Please design the panel that closes the back of a bench-top plate store. Measure from the middle of its lower edge, which lies at deck level.

The cabinet is 720 wide and 880 high there, and the panel covers it from corner to corner. Behind each upright edge lies a side wall's flange, 1.5 thick, reaching in to x = ±341.5. Behind the flanges stand posts with M4 threads at x = ±347, at heights of 40, 440 and 840.

Two spare plate openings are needed at x = ±261. Each is 143 wide and 143 high, stands on the deck and has upper corners of R15. A steel frame 160 wide, 1.5 thick, sits behind each and takes a closing plate.

The panel carries only itself, the frames and the closing plates. It is wiped down in an indoor laboratory. We need 40 a year.

This is a cover with upright edges that are already backed, so it can stay flat. The flanges and posts stiffen both uprights, and no folds are needed. I cut it by laser from 1.5 mm DC01. Steel lets the two frames be welded on before powder coating, so the frames need no screws of their own. At the sides they lap the sheet by only 8.5 mm, and spot welds in 1.5 mm steel want about 16 mm, so each frame gets short TIG stitches along its top and along its upright edge nearer the panel's middle. The outer upright edge gets none, because the side wall's flange lies 0.5 mm from it; there the post, which begins at x = ±337, backs the frame. The panel weighs about 7 kg.

The openings run out through the lower edge, so a plate can pass at deck level with no sill. The six screw holes are 5.5 mm for M4, which leaves 0.75 mm each way to set the panel flush with the side walls. At the lowest screws, 11.7 mm of sheet remain between hole and opening, and 10.2 mm to the panel's edge.

Apart from the two openings and the six screw holes, the sheet is whole. Nothing in the brief needs another hole, and even an 8 mm one near the top, inward of the posts, would let in water when the panel is wiped.

CAD program (OpenSCAD, mm):

```openscad
// Rear panel. With the two rear ports; drawn flat, with y the height above the deck and z = 0 the outer face

$fn = 96;

SIDES = [-1, 1];
CLEARANCE_5 = 5.5;
HALF = 360;  // the body is square
DECK_Z = 145;
TOP_Z = 1025;
SHEET = 1.5;
BEND_R = 1.5;
FOLD = SHEET + BEND_R;
WALL_H = TOP_Z - DECK_Z;
POST_B = 20;
REAR_POST_X = HALF - FOLD - POST_B / 2;
REAR_PORT_X = 261;
REAR_SCREW_Z = [40, 440, 840];  // above the deck
PORT_SIZE = 143;
PORT_R = 15;
eps = 0.1;

// A doorway that stands on y = 0, with round upper corners.
module port_outline(width, height, radius) {
    hull() {
        translate([-width / 2, -eps])
            square([width, eps]);
        for (side = SIDES)
            translate([side * (width / 2 - radius), height - radius])
                circle(r = radius);
    }
}

linear_extrude(height = SHEET)
    difference() {
        translate([-HALF, 0])
            square([2 * HALF, WALL_H]);
        for (side = SIDES) {
            translate([side * REAR_PORT_X, 0])
                port_outline(PORT_SIZE, PORT_SIZE, PORT_R);
            for (z = REAR_SCREW_Z)
                translate([side * REAR_POST_X, z])
                    circle(d = CLEARANCE_5);
        }
    }
```
